- Joins a robot's cantilever arm to the foot that travels below it.
- Datum: foot's top face, the bracket's rear plane, and the arm's flat back. Distances are forward / up, in mm.
- Foot: its top ends 139 forward. M6 screws rise through it at 30, 83 and 128 forward, 9 behind the arm's back.
- Arm's back spans heights 4 to 138. M5 threads: 61, 106 and 151 forward, at heights 8.75 and 133.25. Reamed 6 mm holes: 61 / 121 and 151 / 21.
- Brace: an 18 mm plate standing square to the arm's back, on the side away from the arm, 0 to 18 forward. Its M6 thread at 9 / 89 faces the arm.
- Load at the arm's root: 131 N m in the arm's vertical plane, 38 N m sideways, 24 kg; 160 N m about the vertical when the foot brakes.
- The arm must return to its position after removal.
- 20 a year.

The arm's weight acts mainly in the plane of the joint, so a plate on edge carries it well. I mill it from 6061-T6, 178 x 142 x 18 mm, and anodise it.

Screw friction should not hold the arm's angle. Two 6 mm reamed holes take pins 135 mm apart, and each pin bears 131 / 0.135 = 970 N from that moment. One hole has a shallow recess for the collar of a diamond pin, which lets the spacing vary slightly.

The plate runs 39 mm past the foot's front edge, because the forward arm screws and the lower pin lie out there.

Braking bends the 18 mm plate to 160,000 / (123 x 18² / 6) = 24 MPa at the arm's screw holes. The M6 threads in the lower edge keep 6 mm of metal on each side. The brace's screw is counterbored 7 mm from the arm side, so its head lies below the joint face.

The model, in CadQuery:

```python
"""Arm upright."""

import cadquery as cq

EAST = (1, 0, 0)
WEST = (-1, 0, 0)
FRONT = (0, -1, 0)
SIDES = (-1, 1)
PITCH = {6: 1}
TAP_DRILL = {6: 5}
CLEARANCE = {5: 5.5, 6: 6.6}
COUNTERBORE = {5: 9.5, 6: 11}
DOWEL_D = 6
COLLAR_SEAT = (1.8, 1.3)
CABINET_FRAME_TOP = 1330
PLATE_T = 5
CABINET_TOP = CABINET_FRAME_TOP + PLATE_T

# pad: inner face, height above the cover, thread
X_AXIS = dict(height=100, pad=(62, 4, 6))
# inner: half the width between the channel's walls
Y_AXIS = dict(width=134, inner=57.5, mounts=(41, 86, 131))
RAIL_PLATE_T = 12
RAIL_PLATE_TOP = CABINET_TOP + RAIL_PLATE_T
Y_ORIGIN = (-60, 420, 1542)
ROOT_DOWELS = [(Y_AXIS["mounts"][0], 50), (Y_AXIS["mounts"][-1], -50)]  # they carry the arm's moment into the upright
ARM_FOOT_T = 20
UPRIGHT_T = 18
UPRIGHT_Y = (262, 440)
UPRIGHT_TOP = 1613
ARM_FOOT_TOP = RAIL_PLATE_TOP + X_AXIS["height"] + X_AXIS["pad"][1] + ARM_FOOT_T
ARM_RIB_Y = UPRIGHT_Y[1] - UPRIGHT_T / 2
UPRIGHT_SCREWS = [(UPRIGHT_T / 2, y - UPRIGHT_Y[1]) for y in (312, 357, 410)]
ARM_TIE_SCREW = (Y_ORIGIN[1] - ARM_RIB_Y, 1560 - Y_ORIGIN[2])

t = UPRIGHT_T
width = UPRIGHT_Y[1] - UPRIGHT_Y[0]
axis_y, axis_z = Y_ORIGIN[1] - UPRIGHT_Y[1], Y_ORIGIN[2] - ARM_FOOT_TOP

# Both faces are laid out from the Y axis: x toward the front, y across the module
west = cq.Workplane(cq.Plane(origin=(0, axis_y, axis_z), xDir=FRONT, normal=WEST))
east = cq.Workplane(cq.Plane(origin=(t, axis_y, axis_z), xDir=FRONT, normal=EAST))
foot = cq.Workplane("XY")

wall_middle = (Y_AXIS["width"] / 2 + Y_AXIS["inner"]) / 2
mounts = [(x, s * wall_middle) for x in Y_AXIS["mounts"] for s in SIDES]
wider, deep = COLLAR_SEAT

upright = (
    cq.Workplane("XY", origin=(0, -width, 0))
    .box(t, width, UPRIGHT_TOP - ARM_FOOT_TOP, centered=False)
    # Module screws
    .copyWorkplane(east)
    .pushPoints(mounts)
    .cboreHole(CLEARANCE[5], COUNTERBORE[5], 6)
    # Tie screw
    .copyWorkplane(west)
    .pushPoints([ARM_TIE_SCREW])
    .cboreHole(CLEARANCE[6], COUNTERBORE[6], 7)
    # The second pin of a pair is the diamond. Its collar stops in this recess, and the mating piece shuts it in.
    .copyWorkplane(west)
    .pushPoints(ROOT_DOWELS[:1])
    .hole(DOWEL_D)
    .copyWorkplane(west)
    .pushPoints(ROOT_DOWELS[1:])
    .cboreHole(DOWEL_D, DOWEL_D + wider, deep)
    # Blind threads, drilled two and a half pitches deeper.
    .copyWorkplane(foot)
    .pushPoints(UPRIGHT_SCREWS)
    .circle(6 / 2)
    .cutBlind(15)
    .copyWorkplane(foot)
    .pushPoints(UPRIGHT_SCREWS)
    .circle(TAP_DRILL[6] / 2)
    .cutBlind(15 + 2.5 * PITCH[6])
)

result = upright
```
